- Links a welding robot's elbow to its rolling forearm. 1,500 a year; low mass matters.
- Datum: elbow axis along Y; roll axis along X, at Z = 200, Y = 0 (mm).
- Elbow reducer at Y = −28: 80 pilot, twelve M8 on a 109 circle; 1,000 N m peak.
- Elbow motor at Y = −8: flange 100 square with 2.5 mm off its corners, 95 pilot, four M6 on 115.
- Roll reducer at X = 292: 124 pilot, twelve M4 on 148.
- Gear cover at X = 122: five M5 and two 4 mm pins on 142. Behind it, greased gears with tip circles of 100 on the roll axis and 44, 70 away at −55°.
- Cable plugs need a dry room beside the roll axis, closed by a cover at Y = −164 with four M5. Cables leave it toward −X through two M25 glands, at Y = −126, Z = 235 and at Y = −122, Z = 199.
- Wire feeder's plate at Z = 102: four M6.
- End-stop buffers strike at radius 115, Y = −75, with 20 kN, on faces at 1° and 65° from X toward Z.

The housing hangs far out on the arm, so it is A356. A gravity die gives the outside, and two sand cores give the greased gear room and the dry plug room, with a wall between them. It is then milled from five sides.

A 20 mm wall separates elbow reducer and motor. The M8 heads sit on hard washers in pockets 10.1 mm deep, which leaves 9.9 mm under them. At 16 kN each, friction holds 12 × 16,000 × 0.15 × 0.0545 = 1,570 N m, above the peak. Two 8 mm pins back it up.

The motor's flange measures 2 × √(50² + 47.5²) = 137.9 mm across its corners. A recess of 138 mm would leave it a gap of 0.03 mm a side, which is too little for a motor flange, so the recess is milled to 141 mm and leaves 1.5 mm.

The barrel is 158 mm across, with 9 mm walls between its machined ends. Two cast dogs meet the buffers. The rear one stands outside the round lobe, so a root ties it in. Two pads on the barrel take the user's fittings. Left as cast they would be rough and hold no screw, so both are milled flat at Z = 286.5 and have two M6 threads each, 10 mm deep, at Y = −10 and 20. They are cast 3 mm higher, as their draft takes 1 mm of that at one end. Their drilled holes, 13.5 mm deep, stop over 3 mm short of the gear room.

CAD program (CadQuery, mm):

```python
"""Elbow housing."""

import math
import cadquery as cq


def ring(circle, count, start=0):
    return fan(circle, [start + 360 * k / count for k in range(count)])


def fan(circle, angles):
    return [(circle / 2 * math.cos(math.radians(a)), circle / 2 * math.sin(math.radians(a))) for a in angles]


def grid(xs, ys):
    return [(x, y) for x in xs for y in ys]


def oblong(x0, x1, y0, y1, r):
    return [(x0 + r, y0 + r, r), (x1 - r, y0 + r, r), (x1 - r, y1 - r, r), (x0 + r, y1 - r, r)]


ELBOW_OFFSET = 200
DRAFT = 1.5
STOCK = 3
LEAD_IN = 0.5
MARK = 3
PITCH = {4: 0.7, 5: 0.8, 6: 1}
CLEAR = {8: 9}
MOTOR_PILOT, MOTOR_CIRCLE = 95, 115
DRIVE_WALL, DRIVE_SPIGOT = 20, 80
CARRIER_CIRCLE, CARRIER_SPREAD = 109, 20
ZERO_MARKS = [("X", -96.5, (-45, 0)), ("Z", 279, (284, 0))]
ELBOW_FACE = -28
LOBE = [(0, 0, 98), (258, 150, 30), (152, 170, 26), (104, 90, -22)]
LOBE_SIDES, MOTOR_POCKET, GREASE_VENT = (-60, 48), 152, (155, 68)
NECK_BULGE, VENT_FACE, TOP_PADS, TOP_PAD_FACE = 57, 65, (165, 238), 286.5
TOP_PAD_SCREWS = grid(TOP_PADS, (-10, 20))
NECK_ROOM = [(100, -20, 6), (252, 148, 23), (160, 158, 20), (104, 90, -31), (96, 48, 8), (0, 0, -93)]
ELBOW_DOGS, DOG_FACE = [(1, oblong(102, 127, 0, 40, 4)), (65, oblong(102, 127, -32, 0, 4))], -85  # the angle of the face, and the outline
DOG_ROOT = oblong(85, 120, -32, 0, 4)  # it ties the rear dog to the lobe
ELBOW_DOWELS, ELBOW_WASHER, ELBOW_SCREWS_SUNK = ring(CARRIER_CIRCLE, 2, 33), (8.4, 16, 1.6), 8.5  # the pilot centres, and diamond pins back up the screws' friction
ROLL_INLET, ROLL_INLET_FACE = (240, ELBOW_OFFSET), 84  # grease for the spur gears goes in here, with the plug in the neck out as the vent
BARREL, BARREL_BORE, BARREL_BACK, BARREL_FRONT = 158, 124, 122, 292
ROLL_TEETH, ROLL_PINION_TEETH, ROLL_ANGLE = 98, 42, -55  # the roll motor goes in through the gear cover with its pinion on
ROLL_MOTOR_AT = fan(ROLL_TEETH + ROLL_PINION_TEETH, (ROLL_ANGLE,))[0]
ROLL_COVER_SCREWS = fan(142, (0, 62, 125, 188, 250))
ROLL_COVER_DOWELS = fan(142, (30, 220))
SIDE_CLIP = [(166, -140)]
SIDE_CLIP_SEAT = 267.5
SIDE_BOX = oblong(130, 272, 122, 272, 24)
SIDE_BOX_FACE = -164
SIDE_SCREWS = grid((137.5, 264.5), (160, 232))
ELBOW_GLANDS = [(-126, 235), (-122, 199)]
FEEDER_PAD, FEEDER_SCREWS = 102, grid((-50, -22), (-10, 25))
ROLL_CASE_SCREWS = ring(148, 12, 15)
ROLL_AXIS = (0, ELBOW_OFFSET)
AXES = {"X": ("YZ", "YX"), "Y": ("XZ", "XY"), "Z": ("XY", "XZ")}  # the plane across each axis, and one along it
CENTRE = ((0, 0),)


def point(axis, t, at=(0, 0)):
    u, v = at
    return {"X": (t, u, v), "Y": (u, t, v), "Z": (u, v, t)}[axis]


def plane(axis, t):
    return cq.Workplane(AXES[axis][0], origin=point(axis, t))


def shifted(points, by):
    return [(p[0] + by[0], p[1] + by[1]) for p in points]


def outline(axis, t, circles, grow=0):
    """The wire of a band that runs anticlockwise round the circles."""
    sketch = plane(axis, t)
    if len(circles) == 1:
        x, y, r = circles[0]
        return sketch.moveTo(x, y).circle(r + grow).val()
    circles, lines = [(cq.Vector(x, y), r + grow) for x, y, r in circles], []
    for (a, ra), (b, rb) in zip(circles, circles[1:] + circles[:1]):
        way, lean = (b - a).normalized(), (ra - rb) / (b - a).Length
        normal = way * lean + cq.Vector(way.y, -way.x) * math.sqrt(1 - lean ** 2)
        lines.append(((a + normal * ra).toTuple()[:2], (b + normal * rb).toTuple()[:2]))
    sketch = sketch.moveTo(*lines[0][0])
    for (_, end), (start, _) in zip(lines, lines[1:] + lines[:1]):
        sketch = sketch.lineTo(*end).tangentArcPoint(start, relative=False)
    return sketch.close().val()


def slab(axis, circles, a, b, taper=0, edge=0, grow=0):
    """An outline extruded from a to b, with draft and a rounded far edge."""
    start = outline(axis, a, circles, grow)
    if taper:
        end = outline(axis, b, circles, grow - abs(b - a) * math.tan(math.radians(taper)))
        solid = cq.Solid.makeLoft([start, end], True)
    else:
        solid = cq.Solid.extrudeLinear(start, [], cq.Vector(*point(axis, b - a)))
    block = cq.Workplane(obj=solid)
    if edge:
        block = block.faces((">" if b > a else "<") + axis).edges().fillet(edge)
    return block


def turned(axis, profile, points=CENTRE):
    """A profile of diameters and heights, turned about each of the points."""
    piece = (
        cq.Workplane(AXES[axis][1])
        .polyline([(d / 2, t) for d, t in profile])
        .close()
        .revolve(360, (0, 0), (0, 1))
        .solids()
        .val()
    )
    return cq.Workplane().newObject([piece.moved(cq.Location(cq.Vector(*point(axis, 0, at)))) for at in points])


def rod(axis, d, a, b, points=CENTRE, taper=0):
    return turned(axis, [(0, a), (d, a), (d - 2 * abs(b - a) * math.tan(math.radians(taper)), b), (0, b)], points)


def bore(axis, d, a, b, points=CENTRE):
    """A seat with a lead-in at its mouth a."""
    lead = math.copysign(LEAD_IN, b - a)
    return turned(axis, [(0, a), (d + 2 * LEAD_IN, a), (d, a + lead), (d, b), (0, b)], points)


def tapped(axis, m, a, b, points=CENTRE):
    """A thread from a to b, with the tap drill's hole and point beyond it."""
    way, core = math.copysign(1, b - a), round(m - PITCH[m] + 0.01, 1)
    floor = b + way * 2 * PITCH[m]
    return turned(axis, [(0, a), (m, a), (m, b), (core, b), (core, floor), (0, floor + way * 0.3 * core)], points)


def reamed(axis, d, a, b, points):
    """A blind dowel hole, with the drill's hole and point beyond it."""
    way, core = math.copysign(1, b - a), d - 0.2
    return turned(axis, [(0, a), (d, a), (d, b), (core, b), (core, b + way / 2), (0, b + way * (0.5 + 0.3 * core))], points)


def faced(axis, t):
    """The stock that lies beyond t."""
    return plane(axis, t).rect(3000, 3000).extrude(50)


back, front = BARREL_BACK - STOCK, BARREL_FRONT + STOCK

# the side box flows into the neck
cove = cq.Workplane(
    obj=cq.Solid.makeLoft([outline("Y", y, SIDE_BOX, grow) for y, grow in ((-58, 24), (-64, 10), (-74, 1.5), (-90, -3))])
).intersect(slab("Y", LOBE, -50, -95, 2, grow=-11))

barrel = (
    rod("X", BARREL, back, front, [ROLL_AXIS])
    .union(turned("X", [(0, back), (72, back), (72, 165), (56, 185), (0, 200)], shifted([ROLL_MOTOR_AT], ROLL_AXIS)))
    .intersect(
        plane("Z", 0)
        .polyline([(back, 0), (back + 1.5, -80), (front - 1.5, -80), (front, 0), (front - 1.5, 80), (back + 1.5, 80)])
        .close()
        .extrude(300)
    )
)

housing = slab("Y", LOBE, 0, LOBE_SIDES[0], 2, 10).union(slab("Y", LOBE, 0, LOBE_SIDES[1], 2, 10))
housing = housing.union(cove).union(barrel)
housing = housing.union(slab("Y", SIDE_BOX, 0, SIDE_BOX_FACE - STOCK, 1.1))
for y in (-24, 38):
    housing = housing.union(slab("Y", oblong(-62, -8, 60, FEEDER_PAD + STOCK, 5), 0, y, 2))
for x in TOP_PADS:
    for y in (-20, 30):
        housing = housing.union(slab("Y", oblong(x - 11, x + 11, 260, TOP_PAD_FACE + STOCK, 4), 0, y, 2))  # pads for the user's fittings
housing = housing.union(slab("Y", NECK_ROOM, LOBE_SIDES[1] - 7, NECK_BULGE, 12, 4, grow=3))
housing = housing.union(rod("Y", 30, 40, VENT_FACE, [GREASE_VENT], taper=5))  # boss of the vent
housing = housing.union(rod("Y", 24, 70, ROLL_INLET_FACE, [ROLL_INLET], taper=5))
for angle, dog in ELBOW_DOGS:
    housing = housing.union(slab("Y", dog, 0, DOG_FACE, 1.1, 2).rotate((0, 0, 0), (0, 1, 0), -angle))
housing = housing.union(
    slab("Y", DOG_ROOT, 0, LOBE_SIDES[0] + 1, 1.1).rotate((0, 0, 0), (0, 1, 0), -ELBOW_DOGS[1][0])
)
housing = (
    housing
    .cut(slab("Y", [(0, 0, MOTOR_POCKET / 2)], LOBE_SIDES[1], ELBOW_FACE + DRIVE_WALL + STOCK, 2, 3))
    .cut(slab("Y", [(0, 0, 84)], LOBE_SIDES[0], ELBOW_FACE - STOCK, 2, 3))
    .cut(rod("Y", DRIVE_SPIGOT - 2 * STOCK, ELBOW_FACE - STOCK, 0, taper=2))
)

# The gear room in the barrel and neck, and the dry room in the side box
land, wide = BARREL_BORE - 2 * STOCK, BARREL - 18
gears = (
    turned("X", [(0, 110), (BARREL_BORE, 110), (BARREL_BORE, 142), (wide, 155), (wide, 260), (land, 273), (land, 305), (0, 305)], [ROLL_AXIS])
    .union(turned("X", [(0, 110), (60, 110), (60, 162), (44, 180), (0, 190)], shifted([ROLL_MOTOR_AT], ROLL_AXIS)))
    .union(slab("Y", NECK_ROOM, LOBE_SIDES[0] + 11, LOBE_SIDES[1] - 11))
    .union(slab("Y", NECK_ROOM, LOBE_SIDES[1] - 11, NECK_BULGE - 11, 30))
)
wires = (
    slab("Y", SIDE_BOX, SIDE_BOX_FACE - 10, -66, DRAFT, 4, grow=-11)
    .cut(rod("X", BARREL + 2, 100, 300, [ROLL_AXIS]))
    .cut(rod("Y", 15, SIDE_BOX_FACE - 10, -60, SIDE_SCREWS))
)
housing = housing.cut(gears).cut(wires)

seat = ELBOW_FACE + DRIVE_WALL
carrier_screws = fan(CARRIER_CIRCLE, [a + b * CARRIER_SPREAD for a in (0, 90, 180, 270) for b in (-1, 0, 1)])
housing = (
    housing
    .cut(rod("Y", 136, ELBOW_FACE - 10, ELBOW_FACE))
    .cut(rod("Y", 141, seat, seat + 10))  # clears the corners of the motor's flange
    .cut(bore("Y", DRIVE_SPIGOT, ELBOW_FACE, seat))
    .cut(bore("Y", MOTOR_PILOT, seat, seat - 5))
    .cut(reamed("Y", 8, ELBOW_FACE, ELBOW_FACE + 8, ELBOW_DOWELS))
    .cut(rod("Y", CLEAR[8], ELBOW_FACE, seat, carrier_screws))
    .cut(rod("Y", ELBOW_WASHER[1] + 0.5, seat - ELBOW_SCREWS_SUNK - ELBOW_WASHER[2], seat, carrier_screws))
    .cut(rod("Y", 6, ELBOW_FACE, seat, ring(MOTOR_CIRCLE, 4, 45)))
    .cut(rod("Y", 10, 30, VENT_FACE, [GREASE_VENT]))
    .cut(rod("Y", 10, 55, ROLL_INLET_FACE, [ROLL_INLET]))
    .cut(faced("X", BARREL_FRONT))
    .cut(bore("X", BARREL_BORE, BARREL_FRONT, BARREL_FRONT - 26, [ROLL_AXIS]))
    .cut(tapped("X", 4, BARREL_FRONT, BARREL_FRONT - 11, shifted(ROLL_CASE_SCREWS, ROLL_AXIS)))
    .cut(slab("X", oblong(-90, 90, 105.5, 290, 2), BARREL_BACK - 6, BARREL_BACK))
    .cut(tapped("X", 5, BARREL_BACK, BARREL_BACK + 11.5, shifted(ROLL_COVER_SCREWS, ROLL_AXIS)))
    .cut(reamed("X", 4, BARREL_BACK, BARREL_BACK + 8, shifted(ROLL_COVER_DOWELS, ROLL_AXIS)))
    .cut(faced("Y", SIDE_BOX_FACE))
    .cut(tapped("Y", 5, SIDE_BOX_FACE, SIDE_BOX_FACE + 12, SIDE_SCREWS))
    .cut(rod("X", 25, 125, 150, ELBOW_GLANDS))
    .cut(slab("Z", oblong(-70, 0, -30, 45, 2), FEEDER_PAD, FEEDER_PAD + 10))
    .cut(tapped("Z", 6, FEEDER_PAD, FEEDER_PAD - 12, FEEDER_SCREWS))
    .cut(faced("Z", TOP_PAD_FACE))
    .cut(tapped("Z", 6, TOP_PAD_FACE, TOP_PAD_FACE - 10, TOP_PAD_SCREWS))
    .cut(rod("Z", 25, SIDE_CLIP_SEAT, SIDE_CLIP_SEAT + 5, SIDE_CLIP))
    .cut(rod("Z", 6, SIDE_CLIP_SEAT, SIDE_CLIP_SEAT - 14, SIDE_CLIP))
)
for axis, t, at in ZERO_MARKS:
    out = math.copysign(1, t)
    housing = housing.cut(turned(axis, [(0, t + out), (MARK, t + out), (MARK, t - out), (0, t - out * (1 + 0.3 * MARK))], [at]))

result = housing
```
